Between a suction fan and the floor under it we need an airtight joint that doesn't carry the fan's vibration. The fan hangs on rubber mounts and moves slightly.

All sizes are about the fan's axis. The floor has a round recess, 62.4 mm across at its bottom. Inlet holes in that bottom reach out to 53.3 mm across and must stay clear. The fan ends in a flat ring, 61 mm outside and 55.4 mm inside, which stops 2 mm above the recess's bottom. Vacuum inside is 4,500 Pa, and the air is damp. The fan is set down from above, so the joint should stay in its place by itself. One per robot, 60,000 a year.

Soft closed-cell foam closes the joint and lets the fan shake, where a hard seal would bridge its rubber mounts. Open-cell foam, squeezed this little, would let air through and soak up the damp. A flat ring is all that's needed, so it is cut from sheet on a steel-rule die.

The sheet is 3 mm thick and the gap 2 mm, so the fan squeezes it by a third and small errors in height don't open it. At 62 mm outside it fills the recess and centres itself before the fan comes down. The bore is 54.4 mm, which leaves 0.5 mm of foam inside the fan's ring and stays 0.5 mm clear of the inlet holes. The band is 3.8 mm wide and only 2 mm high when squeezed, so the vacuum doesn't roll it inward.

CAD program (CadQuery, mm):

```python
"""Fan gasket."""

import cadquery as cq

thickness = 3

result = cq.Workplane("XY").circle(62 / 2).circle(54.4 / 2).extrude(thickness)
```
